A toothed belt pulls the arm of a telescopic picker up and down. This part connects the two, and it has to slip past the beam on which the arm slides.

Datum: the belt's centre line at mid-grip, in the plane of the tooth roots; x toward the arm, y toward the teeth, z along the belt.
- T5 belt, 16 mm wide, teeth 1.2 mm high at 5 mm pitch; hold eight of them.
- Clamp plate on the belt's back, 40 mm long, M4 threads at x = 15, z = ±12.
- Arm: its side is the plane y = 5, from x = 22 to 42, with M4 threads at x = 32, z = ±12.
- The sliding beam's side is also at y = 5, for all x below -2. It must not be touched.
- The belt pulls with up to 220 N, either way.
- One per picker, 400 pickers a year.

Tooth roots and arm side are 5 mm apart, so a flat plate 5 mm thick bridges them without a step or a bend. It is milled from 6061 flat bar and anodised.

The plate measures 51 x 40 mm. The 220 N acts 22 mm from the arm's edge: 4.8 N m on a section 40 mm deep, under 4 MPa. Aluminium is strong enough and keeps the moving mass down.

Where the beam runs past, the plate is thinned by 1.2 mm. This relief goes on to x = 2, 4 mm beyond the beam's edge. It leaves 3.8 mm, and 2.6 mm under the tooth grooves.

Eight grooves, 2.65 mm wide with square flanks, take the teeth at 28 N each. The clamp plate's two screws are countersunk on the beam's side, in the gap between beam and arm. Two M4 cap screws hold the plate to the arm. They are 24 mm apart, so they also resist the turning effect of the offset pull.

The model, in CadQuery:

```python
"""Belt dog. The brief's datum lies at x = 22, y = -23, z = 0 here; the axes point the same way."""

import cadquery as cq

CLEAR = {3: 3.4, 4: 4.5, 5: 5.5, 6: 6.6, 8: 9, 10: 11, 16: 17.5}
BEAM_T = 20
BEAM_W = 36
ARM_X = 44
BELT_Y = -39
BELT_PITCH = 5
BELT_T = 2.2
BELT_WEB = 1
TOOTH_ROOT = 2.65
ROLLER_D = 30
GRIP_X = 37
GRIP_L = 40
GRIP_SEAT = (31, 43)
GRIP_HOLES = (-12, 12)
GRIP_TEETH = [BELT_PITCH * (k + 0.5) - GRIP_L / 2 for k in range(GRIP_L // BELT_PITCH)]

DOG_SCREW_X = ARM_X + BEAM_T / 2
FAR_STRAND = BELT_Y + ROLLER_D / 2 + BELT_WEB
TOOTH_H = BELT_T - BELT_WEB
GRIP_T = -BEAM_W / 2 - FAR_STRAND

part = (
    cq.Workplane("XY")
    .box(ARM_X + BEAM_T - 13, GRIP_T, GRIP_L, centered=(False, False, True))
    .translate((13, FAR_STRAND, 0))
    .edges("|Y")
    .fillet(1)
)

part = part.cut(
    cq.Workplane("XY")
    .box(24, BEAM_W / 2 + 1.2, 2 * GRIP_L, centered=(False, False, True))
    .translate((0, -BEAM_W / 2 - 1.2, 0))
)

# for eight T5 teeth, with square flanks
groove_end = GRIP_SEAT[0] + 0.5
belt_grooves = (
    cq.Workplane("XZ", origin=(0, FAR_STRAND, 0))
    .pushPoints([(groove_end / 2, z) for z in GRIP_TEETH])
    .slot2D(groove_end, TOOTH_ROOT)
    .extrude(-TOOTH_H)
)
part = part.cut(belt_grooves)

# (u, v) are (z, x) on the face against the beam
beam_face = cq.Workplane("ZX", origin=(0, -BEAM_W / 2, 0))
part = (
    part.copyWorkplane(beam_face)
    .pushPoints([(z, GRIP_X) for z in GRIP_HOLES])
    .cskHole(CLEAR[4], 9, 90)
)

# Clearance holes for cap screws
part = (
    part.copyWorkplane(beam_face)
    .pushPoints([(z, DOG_SCREW_X) for z in GRIP_HOLES])
    .hole(CLEAR[4])
)

result = part
```
